The upper arm of a welding robot needs its long middle piece, joining two metal end pieces. Their shoulders, against which it stands, are 285 mm apart. From each shoulder a round spigot, 76.94 across and 25 long, points inwards, with four M4 threads 7 from the shoulder at 45°, 135°, 225° and 315°.

The outside must be 84: a bought hose clamp grips it near the middle, and a rubber cover stretches over each end and hides the first 19. Three wires run inside.

The worst load is 242 N m, bending or twisting, when a joint brake closes on the moving arm. For weld accuracy it may bend by no more than 1 milliradian end to end under 120 N m. Two people lift this arm, so keep it light. 300 a year.

Stiffness decides this piece, not strength. With a 76 bore inside the given 84, 6061 aluminium has EI = 69,000 × 806,000 = 5.6 × 10¹⁰ N mm². Under 120 N m over 285 mm it bends by 0.6 milliradian. Steel of that wall would weigh almost three times as much.

I turn it from thick tube. Both ends are bored to 77 for 26 mm, so each spigot goes fully home with 0.03 mm of adhesive all round. The wall there is still 3.5 mm, and 242 N m gives about 14 MPa away from the screw holes.

In twist, a bond 77 across and 25 long sees only about 1 MPa. Four countersunk M4 holes at each end back it up: without any adhesive, each screw would take about 1.5 kN. They lie 7 mm from the ends, so the rubber covers hide them.

The model, in CadQuery:

```python
"""Upper tube."""

import math
import cadquery as cq

CLEAR = {2: 2.4, 2.5: 2.9, 3: 3.4, 4: 4.5, 5: 5.5, 6: 6.6, 8: 9}
COUNTERSINK = {3: 7, 4: 9.4}
LEAD = 0.5  # lead-in chamfer
UPPER_ARM = 425
BRANCH_FACE = 62
UPPER_TUBE, UPPER_BORE, UPPER_SEAT, END_FLANGE, END_SPIGOT, CROSS_SCREW_Z = 84, 76, 77, 8, 25, 7
UPPER_LENGTH = UPPER_ARM - 2 * (BRANCH_FACE + END_FLANGE)

seat, top = END_SPIGOT + 1, UPPER_LENGTH

tube = (
    cq.Workplane("XZ")
    .polyline([
        (UPPER_SEAT / 2, LEAD),
        (UPPER_SEAT / 2 + LEAD, 0),
        (UPPER_TUBE / 2, 0),
        (UPPER_TUBE / 2, top),
        (UPPER_SEAT / 2 + LEAD, top),
        (UPPER_SEAT / 2, top - LEAD),
        (UPPER_SEAT / 2, top - seat),
        (UPPER_BORE / 2, top - seat - 1),
        (UPPER_BORE / 2, seat + 1),
        (UPPER_SEAT / 2, seat),
    ])
    .close()
    .revolve(360, (0, 0), (0, 1))
)

for a in range(45, 360, 90):  # under the rubber covers
    x, y = math.cos(math.radians(a)), math.sin(math.radians(a))
    side = cq.Plane(origin=(UPPER_TUBE / 2 * x, UPPER_TUBE / 2 * y, 0), xDir=(0, 0, 1), normal=(x, y, 0))
    tube = (
        tube.copyWorkplane(cq.Workplane(side))
        .pushPoints([(CROSS_SCREW_Z, 0), (UPPER_LENGTH - CROSS_SCREW_Z, 0)])
        .cskHole(CLEAR[4], COUNTERSINK[4], 90, depth=8)
    )

result = tube
```
